- Holds a parcel locker down on a robot's lifting deck. It must stay shut without power.
- Datum: its pivot, an 8 mm shoulder screw that leaves 6.2 between a bracket's face and the screw's head.
- The locker's floor is 4 thick, with its top 61 above the pivot. The hook comes up through a window, 48 wide and 32 along the pivot's axis, whose gripped edge lies 4 to the inner side of the pivot. The window extends inward from there.
- An 8 mm pin, pressed in 31 straight below the pivot, runs in a fixed cam slot and swings the hook 24° inward to open.
- Load: 250 N upward, when staff lift the robot by its locker and the carrier hangs on two hooks.
- 2,000 a year; indoors.

A pull must not open the hook, so its nose lies straight above the pivot. It reaches from the gripped edge, 4 inboard, to 4 outboard: 8 mm of bite centred on the pivot's line, with no moment to swing it.

The nose's underside is 62 up, which leaves 1 mm over the floor sheet so that it closes freely. The 13 mm shank passes through the window with 3 mm to the gripped edge. It stands 13.5 off the line of pull: 250 x 13.5 / (5 x 13² / 6) = 24 MPa, plus 4 in tension. The nose bears more at its root, which is 7 high and 7 off that line: 250 x 7 / (5 x 7² / 6) = 43 MPa. Both are little for mild steel.

I cut it by laser from 5 mm plate. On the 6.2 shoulder that leaves 1.2 of float for plate tolerance and zinc. The pivot's hole is reamed to 8, and the pin's to 7.97 for a press fit. Tumbling takes off the burrs before plating.

The model, in FreeCAD:

```python
"""Hook. Lying flat, with its pivot at the origin. Its nose lies over the locker's pan straight above the pivot, so that a pull doesn't open it."""

import FreeCAD as App
import Part
from FreeCAD import Vector

HOOK_Z = 343
HOOK_T = 5
HOOK_TAIL = 31
HOOK_BITE = 8
HOOK_PLAY = 1
CAM_PIN_D = 8
PAN_Z = 400
PAN_T = 4


def upright_edge(shape, x, y):
    return [e for e in shape.Edges if e.CenterOfMass.distanceToPoint(Vector(x, y, 0)) < 0.001]


HOOK_REACH, SHOULDER_D, CAM_PIN_HOLE = PAN_Z + PAN_T + HOOK_PLAY - HOOK_Z, 8, CAM_PIN_D - 0.03

throat, tip = -HOOK_BITE / 2 - 3, HOOK_BITE / 2
bottom = -HOOK_T / 2

points = [(8, -HOOK_TAIL), (10, 0), (throat, 45), (throat, HOOK_REACH), (tip, HOOK_REACH), (tip, HOOK_REACH + 3), (tip - 6, HOOK_REACH + 7),
          (throat - 13, HOOK_REACH + 7), (throat - 13, 45), (-10, 0), (-8, -HOOK_TAIL)]
outline = Part.makePolygon([Vector(x, y, bottom) for x, y in points])
tail = Part.Arc(Vector(-8, -HOOK_TAIL, bottom), Vector(0, -HOOK_TAIL - 8, bottom), Vector(8, -HOOK_TAIL, bottom)).toShape()
plan = Part.Face(Part.Wire(outline.Edges + [tail]))

part = plan.extrude(Vector(0, 0, HOOK_T))
part = part.makeFillet(1.5, upright_edge(part, throat, HOOK_REACH))
part = part.makeFillet(5, upright_edge(part, throat - 13, HOOK_REACH + 7))
part = part.cut(Part.makeCylinder(SHOULDER_D / 2, HOOK_T + 2, Vector(0, 0, bottom - 1)))
part = part.cut(Part.makeCylinder(CAM_PIN_HOLE / 2, HOOK_T + 2, Vector(0, -HOOK_TAIL, bottom - 1)))

result = part
Part.show(result)
```
